Cover for the cabinet on the robot's turning frame; it also carries the electronics. Positions are (x, z) on the rim's face.

- Rim: outline round circles of radius 21 at (-315, 472), (-120, 403), (42, 390), (-125, 659), (-287, 637), (-315, 555). A gasket lies 11.4 to 15 inside it.
- Frame threads, M6: (-326, 464), (-124, 390), (53, 382), (-28, 532), (-116, 670), (-297, 647).
- Inside, seated level with the rim: two boards on M3, pitch 82 × 90 about (-138, 484) and 90 × 102 about (-250, 539); a battery, 70 × 64 about (-160, 596), on M3 at (-202, 614), (-118, 614); a clamp on M4 at (-65, 452), (-27, 452).
- Six buttons, within 33 × 77 about (-138, 484), are pressed from outside. Their guard plate lies level with the rim and seals with 7 mm foam.
- Outside: M8 for cable brackets at (-59, 545), (-62, 417), (8, 412), and a 6 mm pin hole for a bracket at (-66, 488); a spare M16 × 1.5 gland thread at (-128, 592), shut by a plug with a sealing ring.

Splash and knocks. 500 yearly.

Bosses on both faces and a knock-proof wall suit a casting; sheet would need some fifteen welded studs. At 500 a year I sand-cast it in A356.

It is 12 mm deep from rim to outer face. Inside the rim it is hollowed by 5 mm, which leaves a 7 mm wall. The hollow also squeezes the guard's 7 mm foam to 5. The bosses for boards, battery and clamp rise through it to the rim's plane, so one milling cut finishes rim and bosses together. Their threads are blind, so no water follows them.

The buttons show through a long round-ended window, about 70 × 150 mm outside. Its sides flare outward by 8°, which draws from the sand and gives a thumb room. The same window takes the clamp for milling.

The six screw heads sit in counterbores with 7 mm of metal under them. The brackets' bosses stand 6 mm out, so that their threads have depth.

The spare gland thread goes right through the wall, and its plug keeps the splash out. At the brief's place for it, (-128, 592), it couldn't take a cable: its centre would lie 3 mm inside the battery's edge, with only 5 mm between wall and battery. So I set it 28 mm sideways, at (-100, 592), where 17 mm lie between the thread and the battery's side. I ask the lead engineer to correct the position in the brief.

CAD program (CadQuery, mm):

```python
"""Cabinet cover. The rim's face lies at y = -219, and the outside looks to -y."""

import math
import cadquery as cq

STOCK = 3  # machining stock on castings
DRAFT = 1.5
EDGE_BREAK = 0.4  # on the cut edges that a hand meets
PITCH = {3: 0.5, 4: 0.7, 8: 1.25}
TAP_DRILL = {3: 2.5, 4: 3.3, 8: 6.8}
CLEAR = {6: 6.6}
COUNTERBORE = {6: 11}


def polar(r, angle, centre=(0, 0)):
    return centre[0] + r * math.cos(math.radians(angle)), centre[1] + r * math.sin(math.radians(angle))


def grid(across, along, centre=(0, 0)):
    return [(centre[0] + i * across / 2, centre[1] + j * along / 2) for i, j in ((1, 1), (-1, 1), (-1, -1), (1, -1))]


def disc(d, centre=(0, 0)):
    return [(*centre, d / 2)]


def oblong(across, along, r, centre=(0, 0)):
    return [(u, v, r) for u, v in grid(across - 2 * r, along - 2 * r, centre)]


def grown(circles, by):
    return [(u, v, r + by) for u, v, r in circles]


def belt(at, circles):
    """Runs like a belt anticlockwise round equal circles (u, v, r), in the plane y = at."""
    path = cq.Workplane("XZ", origin=(0, at, 0))
    if len(circles) == 1:
        u, v, r = circles[0]
        return path.moveTo(u, v).circle(r).val()
    following = circles[1:] + circles[:1]
    normals = [math.degrees(math.atan2(b[1] - a[1], b[0] - a[0])) - 90 for a, b in zip(circles, following)]
    path = path.moveTo(*polar(circles[0][2], normals[0], circles[0]))
    for b, n, m in zip(following, normals, normals[1:] + normals[:1]):
        path = path.lineTo(*polar(b[2], n, b))
        path = path.threePointArc(polar(b[2], n + (m - n) % 360 / 2, b), polar(b[2], m, b))
    return path.close().val()


def pad(start, end, circles, edge=0, draft=DRAFT):
    """A cast boss: the outline lies at its free end, and it widens toward its root by the draft."""
    root = grown(circles, abs(end - start) * math.tan(math.radians(draft)))
    boss = cq.Workplane(obj=cq.Solid.makeLoft([belt(start, root), belt(end, circles)], True))
    return boss.faces("<Y").edges().fillet(edge) if edge else boss


def spun(profile):
    """A revolve about the y axis of a profile of (r, y)."""
    return cq.Workplane("XY").polyline(profile).close().revolve(360, (0, 0, 0), (0, 1, 0))


PLUG_THREAD = 16
CABINET = [(-315, 472, 21), (-120, 403, 21), (42, 390, 21), (-125, 659, 21), (-287, 637, 21), (-315, 555, 21)]
CABINET_FACE = -219
CABINET_SCREWS = [(-326, 464), (-124, 390), (53, 382), (-28, 532), (-116, 670), (-297, 647)]
COVER_FACE = CABINET_FACE - 12
WINDOW_AT = (-138, 484)
WINDOW = [(WINDOW_AT[0], WINDOW_AT[1] + side * 40, 33) for side in (-1, 1)]
BRAKE_POSTS = (82, 90)
MEASURING_POSTS = (90, 102)
MEASURING_AT = (-250, 539)
BATTERY_AT = (-160, 596)
BATTERY_EARS = 84
BATTERY_EAR_UP = 18
BATTERY_SCREWS = [(BATTERY_AT[0] + side * BATTERY_EARS / 2, BATTERY_AT[1] + BATTERY_EAR_UP) for side in (-1, 1)]
COVER_POSTS = grid(*BRAKE_POSTS, WINDOW_AT) + grid(*MEASURING_POSTS, MEASURING_AT) + BATTERY_SCREWS
CLAMP_AT = (-46, 452)
CLAMP = (48, 16)
CLAMP_PITCH = 38
CLAMP_SCREWS = [(CLAMP_AT[0] + side * CLAMP_PITCH / 2, CLAMP_AT[1]) for side in (1, -1)]
COVER_BOSSES = [(-59, 545), (-62, 417), (8, 412)]
COVER_STUDS = [(14, (-58, 508)), (8, (-126, 636)), (8, (-252, 484))]
COVER_PORT = (-100, 592)  # beside the battery, so that a cable can enter
COVER_HOLLOW = 5

# The casting
inside = CABINET_FACE + STOCK
hollow = pad(inside + 1, CABINET_FACE - COVER_HOLLOW, grown(CABINET, -15), 2, 3)
bosses = [*(disc(11, spot) for spot in COVER_POSTS), oblong(*CLAMP, 4, CLAMP_AT)]
for boss in bosses:
    hollow = hollow.cut(pad(COVER_FACE, inside + 2, boss, draft=3))

cover = pad(inside, COVER_FACE, grown(CABINET, 1.5), 2, 3)
for spot in COVER_BOSSES:
    cover = cover.union(pad(COVER_FACE + 1, COVER_FACE - 6, disc(26, spot), 2, 12))
# Rounds the corners where the bosses meet the cover's face
cover = (
    cover.edges("%CIRCLE")
    .filter(lambda e: abs(e.Center().y - COVER_FACE) < 1e-3 and e.radius() < 15)
    .fillet(3)
)
cover = cover.union(pad(COVER_FACE + 1, COVER_FACE - 2, oblong(85, 50, 5, (-268, 495)), draft=20))
for d, spot in COVER_STUDS:
    cover = cover.union(pad(COVER_FACE + 1, COVER_FACE - 4, disc(d, spot), 1, 20))
cover = cover.cut(hollow).cut(pad(COVER_FACE - 3, inside + 1, WINDOW, draft=8))

# Joint face
cover = cover.cut(cq.Workplane("XZ", origin=(-136, CABINET_FACE, 524)).rect(500, 400).extrude(-5))

# Screw holes, post threads and clamp threads
cover = (
    cover.copyWorkplane(cq.Workplane("XZ", origin=(0, CABINET_FACE, 0)))
    .pushPoints(CABINET_SCREWS).circle(CLEAR[6] / 2).cutBlind(14)
    .pushPoints(COVER_POSTS).circle(3 / 2).cutBlind(8)
    .pushPoints(COVER_POSTS).circle(TAP_DRILL[3] / 2).cutBlind(8 + 2 * PITCH[3])
    .pushPoints(CLAMP_SCREWS).circle(4 / 2).cutBlind(7.5)
    .pushPoints(CLAMP_SCREWS).circle(TAP_DRILL[4] / 2).cutBlind(7.5 + 2 * PITCH[4])
)

# Counterbores
r = COUNTERBORE[6] / 2
counterbore = spun([
    (0, COVER_FACE),
    (r + EDGE_BREAK, COVER_FACE),
    (r, COVER_FACE + EDGE_BREAK),
    (r, COVER_FACE + 5),
    (0, COVER_FACE + 5),
])
for x, z in CABINET_SCREWS:
    cover = cover.cut(counterbore.translate((x, 0, z)))

# Bracket threads
top = COVER_FACE - 6
deep = top + 8 + 2 * PITCH[8]
bracket_thread = spun([
    (0, top),
    (4 + EDGE_BREAK, top),
    (4, top + EDGE_BREAK),
    (4, top + 8),
    (TAP_DRILL[8] / 2, top + 8),
    (TAP_DRILL[8] / 2, deep),
    (0, deep),
])
for x, z in COVER_BOSSES:
    cover = cover.cut(bracket_thread.translate((x, 0, z)))

# Bracket pin hole, and the spare gland thread after the flat seat on which its plug seals
cover = (
    cover.copyWorkplane(cq.Workplane("XZ", origin=(0, COVER_FACE, 0)))
    .pushPoints([(-66, 488)]).circle(6 / 2).cutBlind(-2.5)
    .pushPoints([COVER_PORT]).circle(24 / 2).cutBlind(-1)
    .pushPoints([COVER_PORT]).circle(PLUG_THREAD / 2).cutBlind(-17)
)

# The outer edge of the joint face
cover = cover.faces(">Y").wires(cq.selectors.AreaNthSelector(-1)).edges().chamfer(EDGE_BREAK)

result = cover
```
